- Cross rod inside a robot's upper arm. Rollers on it press on the belts and set their tension.
- Arm plates: 3 mm thick, inner faces 172 mm apart. Each has a 5.5 mm wide slanted slot for an M5 × 12 screw.
- Rollers: 10.2 mm bore, free to turn. Spacing tubes: 11 mm bore.
- Forces from the belts, measured from mid-width: 300 N at 66 mm on one side, and 75 N at 23 mm on both sides.
- A technician loosens both end screws, moves the rod and clamps it again.
- The rod travels with the arm, so weight counts.
- 120 a year; dry and indoors.

The rollers need only a smooth round bar, so this is 10 mm bright 6061 bar, sawn to 172 mm, chamfered and tapped at both ends.

Treated as simply supported, the rod sees its largest moment at the inner roller on the loaded side, about 8.5 N m. The stress is 8,500 / 98 = 87 MPa. That is well below the yield of 6061-T6, so the heavier steel is not needed.

The length equals the distance between the plates. The end faces therefore bear flat on them, and the M5 screws clamp plate against rod without bending the plates inward. The more heavily loaded end carries about 340 N. If friction at 0.15 on one face held it all, the screw would need 2.3 kN.

Each thread is 12 mm deep, more than the 9 mm of screw that passes the plate.

The part in CadQuery (millimetres):

```python
"""Upper rod."""

import cadquery as cq

PLATE = 3
LEAD_IN = 0.5
PITCH = {3: 0.5, 4: 0.7, 5: 0.8, 6: 1}  # ISO 261
UPPER_OUT = 89
UPPER_IN = UPPER_OUT - PLATE
ROD_D = 10
ROD_THREAD = 12


def blind_thread(size, depth):
    """A tapped hole down from z = 0, with the tap drill's run-out and point."""
    core, floor = (size - PITCH[size]) / 2, depth + 3 * PITCH[size]
    return (
        cq.Workplane("XZ")
        .polyline([(0, 0), (0, -floor - 0.6 * core), (core, -floor), (core, -depth), (size / 2, -depth), (size / 2, 0)])
        .close()
        .revolve(360, (0, 0, 0), (0, 1, 0))
    )


diameter = ROD_D
length = 2 * UPPER_IN
size = 5
depth = ROD_THREAD

thread = blind_thread(size, depth).translate((0, 0, length / 2))

result = (
    cq.Workplane("XY")
    .cylinder(length, diameter / 2)
    .edges("%CIRCLE")
    .chamfer(LEAD_IN)
    .cut(thread)
    .cut(thread.mirror("XY"))
)
```
